- The winding on one tooth of an 18-tooth motor core. Twelve teeth a motor have this one, so 240,000 are needed a year.
- Tooth: 25 long and 4.6 wide over its film, with half-round end caps of radius 2.3. The next tooth stands at 20°, and its coil shares the slot.
- Room along the tooth: 19.7 to 29.7 mm from the motor's axis, where a wedge closes the slot.
- Six coils in series make a phase. Each turn per tooth adds about 0.015 N m/A; the motor wants 0.22 to 0.23.
- Current: 7 A running, 15 A for 10 s. Two phases in series should stay below 0.4 ohm at 20 °C.
- All connections are made at one end of the core.
- Temperature about 110 °C.

Turns first: 0.227 N m/A at 0.015 a turn makes 15. Then the thickest wire that fits. At 0.9 mm copper, 0.96 over the enamel, ten turns fill the tooth's length at a pitch of 0.97, and the other five lie in the valleys of the first layer. That leaves 0.44 mm to the next coil at the tightest point; a sixth turn in the second layer would leave only 0.1.

The coil holds about 1.04 m of wire of 0.636 mm². Twelve in series come to 0.34 ohm at 20 °C, inside the limit.

The wire is wound straight onto the insulated tooth. The first layer runs outward and the second comes back inward, so the change of layer is one short rise at the outer end. Start and finish both stand at the same end of the core, ready for the runs to the next coils.

The model, in CadQuery:

```python
"""Coil."""

import math
import cadquery as cq

SHEET_T = 0.5
SHEETS = 50
TOOTH_W = 4.2
LINER_T = 0.2
WIRE_D = 0.9
TURN_PITCH, LAYER_TURNS, LAST_TURN = 0.97, (10, 5), 28.95  # enamel to enamel, 0.44 stays between two coils and 0.28 under the wedge
CROSSOVER, TAILS = (0.85, 1.15, 0.3), (0.3, 1)  # the rise of the turn that changes layer, of the next, and of the rest; start and finish ends
CORE_END = SHEETS * SHEET_T / 2
CAP_R = TOOTH_W / 2 + LINER_T
LAYERS = (CAP_R + TURN_PITCH / 2, CAP_R + TURN_PITCH / 2 + TURN_PITCH * math.sin(math.radians(60)))  # the second lies in the valleys of the first
FIRST_TURN = LAST_TURN - (LAYER_TURNS[0] - 1) * TURN_PITCH


def coil_runs(hand=1):
    """The wire's straight runs beside a tooth that lies along +X, in the order of winding: x, y, z where it enters, z where it leaves. Hand -1 goes the other way round."""
    first = [(FIRST_TURN + k * TURN_PITCH, LAYERS[0]) for k in range(LAYER_TURNS[0])]
    second = [(LAST_TURN - (k + 0.5) * TURN_PITCH, LAYERS[1]) for k in range(LAYER_TURNS[1])]
    tops = [TAILS[0]] + [0] * (len(first) - 1) + [*CROSSOVER] + [CROSSOVER[2]] * (len(second) - 3) + [TAILS[1]]
    runs = []
    for k, (x, y) in enumerate(first + second):
        runs += [(x, -hand * y, CORE_END + tops[k], -CORE_END), (x, hand * y, -CORE_END, CORE_END + tops[k + 1])]
    return runs


hand = 1

runs = coil_runs(hand)
edges = []
for (x, y, start, end), following in zip(runs, runs[1:] + [None]):
    enter, leave = cq.Vector(x, y, start), cq.Vector(x, y, end)
    edges.append(cq.Edge.makeLine(enter, leave))
    if following:
        edges.append(cq.Edge.makeTangentArc(leave, (leave - enter).normalized(), cq.Vector(*following[:3])))
path = cq.Wire.assembleEdges(edges)

turns = cq.Workplane("XY", origin=runs[0][:3]).circle(WIRE_D / 2).sweep(path, transition="transformed")

result = turns
```
